This piece ties a propeller guard to the shaft that carries it, on the hull's side. Measure from the point where the propeller's axis crosses the shaft's.

The guard is a 1 mm band of 107.5 mm outside radius, from 9 mm above the shaft to 47 below. Its two ends meet at your piece. Each has holes for 2.2 mm screws at 5.8° from the joint, 4 above and 15 below the shaft. The band leaves an opening of 15.4 × 13.4 mm round the shaft.

The shaft is 7.99 mm. At 101.5 mm out, it has an upright groove for an M2 bolt whose centre is 4.5 mm beside the axis, on the left as seen from the hull (+Y in the program). Wires run inside it. A fixed boss starts 115 mm out. Blades sweep to 101.5 mm radius, from 24 mm below the shaft. A hand's push brings 10 N sideways. Fifty a year.

The post has two jobs: to close the band and to grip the shaft. It is a plate outside the band, hollowed to its 107.5 mm radius so that both ends lie flat on it. At the middle it is 6 mm thick and ends at 113.5 mm, 1.5 mm short of the fixed boss. Four screws go in from inside the band, two to each end, so the post becomes the joint.

The plate is 29 mm wide at the screws and tapers downward, with a slot of 24 × 8 mm to save weight.

A hub of 15 × 13 mm reaches through the opening, 10 mm inward. It lengthens the hold on the shaft to 16 mm and stays well above the blades. Its bolt passes beside the shaft's centre and lies in the groove, which keys the post without touching the wires.

It is sintered in PA12, which suits the curved seat at 50 a year. The shaft's hole is reamed to 8.1 mm.

CAD program (build123d, mm):

```python
"""Guard post."""

from math import cos, radians, sin
from build123d import *

PILOT = 1.7
M2_CLEARANCE = 2.2
SHAFT_HOLE = 8.1
PROP_X, GUARD_D, GUARD_Z = 162, 215, (-47, 9)
GUARD_T = 1
POST_SCREW_Z = (4, -15)
POST_SCREW_ANGLE = 5.8
POST_T, POST_W, POST_Z = 6, 29, (-54, 10)
EYE_W = 13
EYE_R = 2
EYE_X = 15
HUB_L, HUB_BOLT = 10, 6  # from the band's outside inward: to the hub's end, and to its bolt
POST_HUB_W, COTTER_Y = 15, 4.5  # the post's bolt lies in a groove of the shaft, clear of the wires inside
GUARD_R = GUARD_D / 2
HUB_BOLTS = (PROP_X - GUARD_R + HUB_BOLT, PROP_X + GUARD_R - HUB_BOLT)
FOOT = (Align.CENTER, Align.CENTER, Align.MIN)
HEAD = (Align.CENTER, Align.CENTER, Align.MAX)


def polar(r, angle, centre=(0, 0)):
    return centre[0] + r * cos(radians(angle)), centre[1] + r * sin(radians(angle))


def on(origin, z, x=None):
    """The place at origin whose own Z and X point as given."""
    return Plane(origin, x_dir=x, z_dir=z).location


def along_x(x, y=0, z=0):
    return on((x, y, z), (1, 0, 0), (0, 1, 0))


CROSS_BOLTS = [Pos(HUB_BOLTS[0], COTTER_Y, 0), on((PROP_X + EYE_X, 0, 0), (0, -1, 0)), Pos(HUB_BOLTS[1], 0, 0)]  # the first is this post's; x counts from a point PROP_X nearer the hull than the origin
POST_SCREWS = [(180 + way * POST_SCREW_ANGLE, z) for way in (-1, 1) for z in POST_SCREW_Z]


def in_guard(angle, z):
    """The place on the band's inside, with Z toward the propeller's axis."""
    return on((*polar(GUARD_R - GUARD_T, angle), z), (*polar(-1, angle), 0), (0, 0, 1))


def eye_outline(width, out=0):
    with BuildSketch() as outline:
        RectangleRounded(width + 2 * out, EYE_W + 2 * out, EYE_R + out)
    return outline.sketch


def seat_guard(screws, way, width, bolt):
    """Hollows a post to the band, gives it its hub, and bores it for the shaft, the cross bolt and the band's screws."""
    with Locations((0, 0, GUARD_Z[0] - 20)):
        Cylinder(GUARD_R, GUARD_D, align=FOOT, mode=Mode.SUBTRACT)
    extrude(Plane.YZ.offset(way * (GUARD_R - HUB_L)) * eye_outline(width), amount=HUB_L + 1, dir=(way, 0, 0))
    with Locations(along_x(0)):
        Cylinder(SHAFT_HOLE / 2, 2 * GUARD_D, mode=Mode.SUBTRACT)
    with Locations(Pos(-PROP_X, 0, 0) * bolt):
        Cylinder(M2_CLEARANCE / 2, EYE_W, mode=Mode.SUBTRACT)
    with Locations(*[in_guard(*screw) for screw in screws]):
        Cylinder(PILOT / 2, 9, align=HEAD, mode=Mode.SUBTRACT)


with BuildPart() as post:
    with BuildSketch(Plane.YZ.offset(-GUARD_R - POST_T)):
        side = [(POST_W / 2, POST_Z[1]), (POST_W / 2, -19), (4, POST_Z[0])]
        Polygon(*[(-y, z) for y, z in side], *side[::-1], align=None)
        fillet(vertices(), 3)
        with Locations((0, -28)):
            SlotOverall(24, 8, rotation=90, mode=Mode.SUBTRACT)
    extrude(amount=POST_T + 2)
    seat_guard(POST_SCREWS, -1, POST_HUB_W, CROSS_BOLTS[0])

result = post.part
```
